One shaft carries both the motor's rotor and the pump's impeller; 3,000 a year. In mm, x runs forward from the motor's face.

- Impeller: 22.23 bore from x = 73.5, key 4.76 square × 35, held by a 3/8-16 screw that enters the tip by 16.2
- Seal sleeve: 25.43 bore, bears on a shoulder at x = 16
- Front end otherwise to NEMA 145JM, tip at x = 108; a slinger grips 29.36 at x = 9 to 12
- 6206 bearing: x = −28 to −12, with a 30 × 1.5 clip in front
- Grounding brushes: on 36 diameter, x = −42 to −34
- Rotor core: 32.00 bore, x = −167 to −82, goes on from behind
- 6204 bearing: x = −238 to −224
- Fan: 15.90 bore with a flat, x = −273 to −253, and a 16 × 1 clip behind

It turns at 1,750 rpm with 24 N m at peak. Water pushes it rearward with up to 1,430 N. Sleeve and O-rings keep it dry.

As the shaft stays dry, it can be carbon steel. I turn it from C45 bar, mill keyway and fan flat, and grind the seats between centres so that they run true to each other.

It is 385 mm long and thickest in the middle, with a 36 mm collar from x = −82 to −28. From there it steps down both ways, so core, bearings and fan each slide on from their own end. The collar locates the core and the front bearing, and the grounding brushes run on it.

The core's seat is 32.05 mm, 0.05 mm over its bore, for a shrink fit. The bearing seats are 0.01 mm over theirs.

Rearward thrust reaches the 6206 through its clip. The groove's wall offers 65 mm², so 1,430 N gives 22 MPa.

The keyway is 42 mm long, which puts its round end behind the key. Beneath it a round core of 19.4 mm remains, and 24 N m twists that at 16 × 24,000 / (π × 19.4³) = 17 MPa.

CAD program (CadQuery, mm):

```python
"""Shaft. x = 0 is the motor's face. The end is NEMA JM; the seats take a 6206 and a 6204."""

from math import copysign, radians, tan
import cadquery as cq

UNC_38 = (9.525, 1.588)
CASE_FACE = -36
BRACKET_L = 69
FACE_X = CASE_FACE - BRACKET_L
JM_LENGTH, JM_STEP, JM_SHOULDER = 108, 73, 16    # AH, ET and EQ, from the motor's face
JM_NECK_D, JM_SLEEVE_D, JM_TIP_D, JM_END_TAP = 29.36, 25.39, 22.21, 19
KEY_W = 4.76
KEYWAY_L = 42
KEY_FLOOR = 8.45
SHIELD_L = 33
SHELL_L = 198
SHELL_X = FACE_X - SHIELD_L
REAR_X = SHELL_X - SHELL_L
FRONT_BEARING, FRONT_SEAT = (30, 62, 16), -12    # 6206; its front side, from the motor's face
REAR_BEARING, REAR_SEAT = (20, 47, 14), -7    # 6204; its rear side, from the shell's end
WEB_X = FRONT_SEAT - FRONT_BEARING[2]
STACK_X = -229.5
STACK_L = 85
CORE_SEAT_D = 32
FAN_X = -358
FAN_HUB_L = 20
FAN_BORE = 16
FAN_FLAT = 7
FAN_PLAY = 0.2
FAN_SEAT_D = FAN_BORE - 0.02
CLIP_GROOVES = {30: (28.6, 1.5), 16: (15.2, 1)}    # DIN 471: groove diameter, thickness
CORE_SHOULDER, REAR_SHOULDER, FAN_SHOULDER = STACK_X + STACK_L / 2 - FACE_X, REAR_X + REAR_SEAT + REAR_BEARING[2] - FACE_X, FAN_X - FACE_X
SHAFT_END, COLLAR_D, RELIEF, CENTRES = FAN_SHOULDER - FAN_HUB_L - 4, 36, (2, 0.2), (11, 6.3)
FRONT_STEPS = [(JM_LENGTH, JM_TIP_D, True), (JM_STEP, JM_SLEEVE_D, True), (JM_SHOULDER, JM_NECK_D, False),
               (FRONT_SEAT + 4, FRONT_BEARING[0] + 0.01, True), (WEB_X, COLLAR_D, False)]
REAR_STEPS = [(SHAFT_END, FAN_SEAT_D, False), (FAN_SHOULDER, 19.5, False), (REAR_SHOULDER - REAR_BEARING[2] - 0.5, REAR_BEARING[0] + 0.01, True),
              (REAR_SHOULDER, 26, False), (CORE_SHOULDER - STACK_L - 2, CORE_SEAT_D + 0.05, True), (CORE_SHOULDER, COLLAR_D, False)]
RELIEFS = [(*sorted((x, x + copysign(RELIEF[0], start - x))), d - 2 * RELIEF[1])
           for steps in (FRONT_STEPS, REAR_STEPS) for (start, d, ground), (x, *_) in zip(steps, steps[1:]) if ground]
CLIP_SEATS = [(*sorted((x, x + way * (CLIP_GROOVES[d][1] + 0.1))), CLIP_GROOVES[d][0])
              for x, way, d in ((FRONT_SEAT, 1, FRONT_BEARING[0]), (FAN_SHOULDER - FAN_HUB_L - FAN_PLAY, -1, FAN_BORE))]


def turned(points):
    """A solid turned about X from its (x, radius) corners."""
    return cq.Workplane("XY").polyline(points).close().revolve(360, (0, 0, 0), (1, 0, 0))


def band(x0, x1, d0, d1):
    """A plain ring about X."""
    return turned([(x0, d0 / 2), (x1, d0 / 2), (x1, d1 / 2), (x0, d1 / 2)])


def tapped(x, thread, depth):
    """A tapped hole from x down -X, with the drill's point; the core drill goes 1.5 pitches further."""
    d, pitch = thread
    drill_d, drill_depth = round(d - pitch, 1), depth + 1.5 * pitch
    return turned([(x, 0), (x, d / 2), (x - depth, d / 2), (x - depth, drill_d / 2),
                   (x - drill_depth, drill_d / 2), (x - drill_depth - 0.3 * drill_d, 0)])


def shaft_contour(steps):
    """The (x, radius) corners from one end of the shaft up to its collar; each step has a lead-in."""
    way, points, below = copysign(1, steps[1][0] - steps[0][0]), [], 0
    for x, d, _ in steps:
        lead = min(0.5, d / 2 - below)
        points += [(x, points[-1][1])] if points and lead == 0.5 else []
        points += [(x, d / 2 - lead), (x + way * lead, d / 2)]
        below = d / 2
    return points


shaft = turned([(JM_LENGTH, 0), *shaft_contour(FRONT_STEPS), *shaft_contour(REAR_STEPS)[::-1], (SHAFT_END, 0)])
for start, end, d in RELIEFS + CLIP_SEATS:
    shaft = shaft.cut(band(start, end, d, COLLAR_D))

keyway = (
    cq.Workplane("XY", origin=(JM_LENGTH, 0, KEY_FLOOR))
    .slot2D(2 * KEYWAY_L, KEY_W)
    .extrude(10)
)
fan_flat = (
    cq.Workplane("XY", origin=(SHAFT_END, 0, FAN_FLAT))
    .box(FAN_SHOULDER - SHAFT_END, FAN_BORE, 5, centered=(False, True, False))
)
shaft = shaft.cut(keyway).cut(fan_flat).cut(tapped(JM_LENGTH, UNC_38, JM_END_TAP))

for (x, way), d in zip(((JM_LENGTH, 1), (SHAFT_END, -1)), CENTRES):    # 60 degree centres
    shaft = shaft.cut(turned([(x, 0), (x, d / 2), (x - way * d / 2 / tan(radians(30)), 0)]))

result = shaft
```
